Each year 200 probe cards need a carrier, at most 4 kg and unpainted, for 15 to 85 °C; on its front face lies a 580×428 mm circuit board, located by 4 mm dowels at (-153, -101) and (±285, 206) from the face's centre. The prober's tray takes 598×472 mm and bears on 20 mm wide strips along that face's long edges, while sixteen 50×100 mm tester blocks (corners R5) pass through at x = ±36.5, ±109.5, ±182.5 and ±255.5, y = ±156, and push the board off it with 360 N. From behind come a frame, 284×170 mm, whose 6 mm flange, 290×176 mm with ears to y = ±99 (42 mm wide at x = 0, 22 mm at ±134), bears 6 mm deep and may shift 0.4 mm; 12×8 mm guide bushes at (0, ±156); and a 3 mm key pin at (0, 192).

The carrier must pass 360 N to the tray with sixteen openings through it, and weigh at most 4 kg. In aluminium its 1.15 million mm³ weigh 3.1 kg; in steel they would weigh about 9 kg. Milling cuts away two thirds of the plate, so the stock is stress-relieved first to stay flat. Anodising replaces paint.

At 12 mm thick, its back lies flush with the frame's flange. The windows are 52 x 102 mm, 1 mm clear of the blocks a side, and leave 21 mm ribs. In ribs, edges and crossbars, 31 M4 threads hold the board close to the push: 360 / 31 = 12 N each if shared evenly.

The flange's pocket has 1 mm of play for the 0.4 mm shift, and the 6 mm of metal in front takes eight M3 ear screws. But four of the board's threads, at (-7, ±101) and (139, ±101), break 1 mm into this pocket. There board screws threaded for 7 mm, like the others, would reach 1 mm past the ears' seat and touch the ears' edges at y = ±99, which would leave no play for the shift. So the board screws' designer is asked for 5.5 mm threads on these four: they end 0.5 mm short of the seat, clear of the ears. Inside corners of 4.5 mm admit an 8 mm cutter. Thinning round two end bays to 4 or 8 mm saves 0.3 kg.

The part in FreeCAD (millimetres):

```python
"""Stiffener, front up: its back is at z = 0 and the front face, which carries the board, at z = 12."""

import math

import FreeCAD as App
import Part
from FreeCAD import Vector


def four(*points):
    """Each point and its mirror images about both axes."""
    return sorted({(i * x, j * y) for x, y in points for i in (1, -1) for j in (1, -1)})


PRESS = 0.02
STIFF_L, STIFF_W, STIFF_T, STIFF_R = 598, 472, 12, 4.5
WINDOW_L, WINDOW_W, WINDOW_PITCH, WINDOW_Y = 52, 102, 73, 156  # for the tester's spring-pin blocks
WINDOW_XS = [(i + 0.5) * WINDOW_PITCH for i in range(4)]
WINDOWS = four(*[(x, WINDOW_Y) for x in WINDOW_XS])
BAY_L, BAY_W = 292, 172  # opening for the bridge frame
END_BAY_X, END_BAY_L, END_BAY_W = 206, 96, 156
END_BAR_X, LEDGE_T, CROSSBAR_X, CROSSBAR_T, CROSSBAR_STEP_Y = 269, 4, 152, 8, 62
RELIEF_Y, RELIEF_END, RUN_OUT = 92, (289, 114), 15  # outline of the thinned back
END_HOLE_D, END_HOLES = 4, four((258, 0))
BUSHES = four((0, WINDOW_Y))
BUSH_D = 12
BUSH_L = 8
KEY_AT = (0, 192)
SCREW_ROWS, SCREW_OFF = (101, 198), 7  # screws stand beside the middle of every other rib
RIB_XS = [-2 * WINDOW_PITCH, 0, 2 * WINDOW_PITCH]
END_X = 4 * WINDOW_PITCH - SCREW_OFF
CORNER_HOLES = four((END_X, 206))
BOARD_PIN_D, BOARD_PINS = 4, [(RIB_XS[0] - SCREW_OFF, -SCREW_ROWS[0]), *CORNER_HOLES[1::2]]
MID_RIB_SCREWS = four((WINDOW_PITCH, WINDOW_Y), (3 * WINDOW_PITCH, WINDOW_Y))
WING_SCREWS = [p for x in RIB_XS for y in SCREW_ROWS for j in (1, -1) if (p := (x - SCREW_OFF, j * y)) not in BOARD_PINS]
WING_SCREWS += MID_RIB_SCREWS + four((CROSSBAR_X, 50), *[(END_X, y) for y in SCREW_ROWS])
SPARE_M4 = [(x + SCREW_OFF, j * y) for x in RIB_XS for y in SCREW_ROWS for j in (1, -1)]
SPARE_M3 = four(*[(x + dx, 83) for x in (187, 214, 241) for dx in (0, 8)], (263, 60), (294, 100), (294, 108),
                *[(i * WINDOW_PITCH, y) for i in (1, 3) for y in (105, 113)])
FRAME_X, FRAME_Y, RIM_W, FLANGE_W, FRAME_R = 132, 75, 10, 3, 3.5  # half sizes inside the rim
JOG, JOG_Y = 15, 20
EAR_T, EAR_Y, EAR_L, MID_EAR_L, EAR_PLAY = 6, 99, 22, 42, 1
EAR_SCREWS = four((134, 92), (14, 92))
PIN_D = 3


def rounded_prism(points, radius, height):
    """Prism standing on z = 0 with its upright edges rounded."""
    corners = [Vector(x, y, 0) for x, y in points]
    prism = Part.Face(Part.makePolygon(corners + corners[:1])).extrude(Vector(0, 0, height))
    return prism.makeFillet(radius, [e for e in prism.Edges if e.BoundBox.ZLength > height / 2])


def rounded_block(at, length, width, height):
    """Rounded rectangular block, centred on a point in x and y."""
    x, y = at
    points = [(x + i * length / 2, y + j * width / 2) for i, j in ((-1, -1), (1, -1), (1, 1), (-1, 1))]
    return rounded_prism(points, STIFF_R, height)


def cylinders(places, diameter, height):
    return [Part.makeCylinder(diameter / 2, height, Vector(x, y, 0)) for x, y in places]


def stiffener_outline():
    x, y = STIFF_L / 2, STIFF_W / 2
    half = [(x, -y), (x, -BAY_W / 2), (END_BAR_X, -BAY_W / 2),
            (END_BAR_X, BAY_W / 2), (x, BAY_W / 2), (x, y)]
    return rounded_prism(half + [(-a, -b) for a, b in half], STIFF_R, STIFF_T)


def end_relief():
    """Where the back of the stiffener's +x end is thinned."""
    x0, x1 = END_BAY_X - END_BAY_L / 2, STIFF_L / 2 + RUN_OUT
    half = [(x0, RELIEF_Y), (RELIEF_END[0], RELIEF_Y), RELIEF_END, (x1, RELIEF_END[1])]
    return rounded_prism([(x, -y) for x, y in half] + half[::-1], STIFF_R, STIFF_T - LEDGE_T)


def crossbar_relief():
    return rounded_block((CROSSBAR_X, 0), 2 * RUN_OUT, 2 * CROSSBAR_STEP_Y, STIFF_T - CROSSBAR_T)


def make_stiffener():
    openings = [rounded_block((0, 0), BAY_L, BAY_W, STIFF_T)]
    openings += [rounded_block(at, END_BAY_L, END_BAY_W, STIFF_T) for at in four((END_BAY_X, 0))]
    openings += [rounded_block(at, WINDOW_L, WINDOW_W, STIFF_T) for at in WINDOWS]
    part = stiffener_outline().cut(openings)
    part = part.cut(frame_flange(EAR_PLAY))  # seat of the frame's ears: the four board screws over it need 5.5 mm threads
    for turn in (0, 180):
        for relief in (end_relief(), crossbar_relief()):
            part = part.cut(relief.rotated(Vector(0, 0, 0), Vector(0, 0, 1), turn))
    holes = []
    for d, places in ((4, WING_SCREWS + SPARE_M4), (3, EAR_SCREWS + SPARE_M3),
                      (END_HOLE_D, END_HOLES), (BOARD_PIN_D - PRESS, BOARD_PINS), (PIN_D - PRESS, [KEY_AT])):
        holes += cylinders(places, d, STIFF_T)
    holes += cylinders(BUSHES, BUSH_D - PRESS, BUSH_L)
    return part.cut(holes).removeSplitter()


def frame_plan(grow):
    """The inside of the rim, jogged at both ends, grown outward: corners of its +x +y quarter."""
    shift = grow * math.tan(math.pi / 8)  # the jog runs at 45 degrees
    return [(FRAME_X - JOG + grow, JOG_Y - shift), (FRAME_X + grow, JOG_Y + JOG - shift),
            (FRAME_X + grow, FRAME_Y + grow)]


def frame_flange(play=0):
    """The lower step with its six ears."""
    *jog, (x, y) = frame_plan(RIM_W + FLANGE_W + play)
    ear_x, mid_ear_x, ear_y = x - EAR_L - 2 * play, MID_EAR_L / 2 + play, EAR_Y + play
    quarter = [*jog, (x, ear_y), (ear_x, ear_y), (ear_x, y), (mid_ear_x, y), (mid_ear_x, ear_y)]
    half = quarter + [(-a, b) for a, b in quarter[::-1]]
    return rounded_prism(half + [(-a, -b) for a, b in half], FRAME_R + play, EAR_T)


result = make_stiffener()
Part.show(result)
```
